An engine stand's rear frame folds about two pins, and only its left post locates it sideways; this piece goes on each side of that post and fills the room between post and pivot cheek. The post is a 100 mm square tube and the cheeks' inner faces are 108 mm apart; the pivot pin is 19.6 mm thick and bears in the post's own 20 mm hole, on the post's centreline, and a 10.5 mm hole for a lock pin lies 59 mm above it. Sideways load on the road is up to 8.3 kN, the frame must still turn freely by hand, outdoors, and 80 pieces are needed a year.

There are 4 mm to fill on each side. A 3 mm plate leaves 1 mm, enough for paint and for the frame to turn, while holding it sideways.

The plate is 50 x 50 mm, welded to the post. Its edge is 25 mm from the pivot, well short of the lock pin's hole, and leaves about 9 mm of flat beside it, short of the tube's rounded corners, for the weld. With its rounded corners and hole it has about 2,030 mm² of face, so 8.3 kN presses with only 4 MPa.

The hole is 22 mm, not 20. The pin should bear in the post and not in this thin plate, and the welder can place it up to 1 mm out without covering the post's hole.

S355 cut by laser is enough; the plate is painted with the frame.

CAD program (CadQuery, mm):

```python
"""Pivot spacer."""

import cadquery as cq

SPACER_T = 3

# Two locate the left post between its cheeks; the right post floats, and takes up the weldments' tolerance
result = (
    cq.Workplane("XZ")
    .rect(50, 50)
    .extrude(SPACER_T / 2, both=True)
    .edges("|Y")
    .fillet(10)
    .faces("<Y")
    .workplane(origin=(0, 0, 0))
    .hole(22)
)
```
